- Role: turns a drive unit about its vertical axis by walking round a fixed gear, through a slip clutch.
- Datum: lower end of the clutch hub, z = 0, on the pinion's own axis.
- Fixed gear: phenolic laminate, 85 teeth, module 0.8, 20 degrees, z = 4.7 to 8.7, axis 40.8 mm away.
- Clutch hub: stainless steel, 5.06 mm journal. Its head is 8 mm wide, from z = 7.7 to 8.7.
- Disc spring: 10 mm across, top edge at z = 3.9, presses up with 190 N.
- Ceiling: a bearing housing at z = 9.
- The pinion must slip on the hub at about 0.17 N m, without seizing.
- Speed up to 330 rpm, both ways, no regular oiling.
- 240 a year.

The centre distance sets the teeth: 2 x 40.8 / 0.8 - 85 = 17, which gives 5:1. At the slip torque a tooth carries 0.17 / 0.0068 = 25 N, so strength decides nothing. Sliding does. Brass runs on the stainless hub without seizing and is kind to the laminate gear. It also turns and hobs quickly.

The hub's head has to clear the housing by 0.3 mm, so it sinks into a recess 8.2 mm wide and 1 mm deep. Between the recess and the tooth roots 1.7 mm of brass remains.

The clutch slips at the head, 3.3 mm from the axis on average, and at the spring's inner edge, 2.6 mm out. With a friction of 0.15, 190 N x 0.15 x 5.9 mm gives 0.17 N m. That friction needs grease: the journal, the underside of the head and both edges of the spring get a film of it at assembly, and no regular oiling after that. Dry, the friction is 0.3 or more, and the clutch would slip only at 0.34 N m or above, over the 0.25 N m that the motor's gears bear.

The 5.1 mm bore is reamed to turn freely on the journal. The teeth are 4.3 mm long and cover the fixed gear's full 4 mm. A boss 10.6 mm wide below them gives the spring its seat.

CAD program (OpenSCAD, mm):

```openscad
// Swivel pinion.

$fn = 96;
eps = 0.01;

BACKLASH = 0.06;
SWIVEL_MODULE = 0.8;
SWIVEL_TEETH = 17;
COLLAR_T = 3.4;
CLUTCH_D = 5.1;
CLUTCH_HEAD_D = 8;
CLUTCH_HEAD_T = 1;
DISC_FITTED = 0.5;

function polar(r, angle) = r * [cos(angle), sin(angle)];

function tip_r(module_, teeth) = module_ * (teeth / 2 + 1);

// Involute function, in degrees.
function involute(a) = tan(a) * 180 / PI - a;

function circle_centre(a, b, c) =
    let (u = b - a, v = c - a, d = 2 * (u.x * v.y - u.y * v.x))
    a + [v.y * (u * u) - u.y * (v * v), u.x * (v * v) - v.x * (u * u)] / d;

// Points of the minor arc from p[0] through p[1] to p[2].
function arc(p, steps = 12) =
    let (
        m = circle_centre(p[0], p[1], p[2]),
        r = norm(p[0] - m),
        from = atan2(p[0].y - m.y, p[0].x - m.x),
        to = atan2(p[2].y - m.y, p[2].x - m.x),
        sweep = (to - from + 540) % 360 - 180
    )
    [for (i = [0:steps]) m + polar(r, from + sweep * i / steps)];

// Cutter for involute teeth of 20 degrees; one tooth lies on +x.
module gear_gaps(module_, teeth, z0, z1) {
    pressure = 20;
    pitch_r = module_ * teeth / 2;
    base = pitch_r * cos(pressure);
    root = pitch_r - 1.25 * module_;
    tip = tip_r(module_, teeth) + 0.02;
    thick = module_ * PI / 2 - BACKLASH;
    half = function(r) thick / (2 * pitch_r) * 180 / PI
        + involute(pressure) - involute(acos(min(base / r, 1)));
    radii = [root, (root + tip) / 2, tip];
    flank = [for (r = radii) polar(r, half(r))];
    other = [for (r = radii) polar(r, 360 / teeth - half(r))];

    translate([0, 0, z0 - eps])
        linear_extrude(z1 - z0 + 2 * eps)
            for (i = [0:teeth - 1])
                rotate(i * 360 / teeth)
                    polygon(concat(
                        arc(flank),
                        [polar(tip + module_, 180 / teeth)],
                        arc([other[2], other[1], other[0]])
                    ));
}

SWIVEL_FACE = [4.4, 8.7];
SWIVEL_R = tip_r(SWIVEL_MODULE, SWIVEL_TEETH);
CLUTCH_FROM = COLLAR_T + DISC_FITTED;
CLUTCH_TO = SWIVEL_FACE[1] - CLUTCH_HEAD_T;
CLUTCH_RECESS = CLUTCH_HEAD_D + 0.2;
SWIVEL_PINION = [
    [CLUTCH_D / 2, CLUTCH_FROM + 0.3],
    [CLUTCH_D / 2 + 0.3, CLUTCH_FROM],
    [5.3, CLUTCH_FROM],
    [5.3, SWIVEL_FACE[0]],
    [SWIVEL_R, SWIVEL_FACE[0]],
    [SWIVEL_R, SWIVEL_FACE[1]],
    [CLUTCH_D / 2, SWIVEL_FACE[1]]
];

module pinion() {
    difference() {
        rotate_extrude() polygon(SWIVEL_PINION);
        gear_gaps(SWIVEL_MODULE, SWIVEL_TEETH, SWIVEL_FACE[0], SWIVEL_FACE[1]);
        translate([0, 0, CLUTCH_TO])
            cylinder(d = CLUTCH_RECESS, h = CLUTCH_HEAD_T + eps);
    }
}

pinion();
```
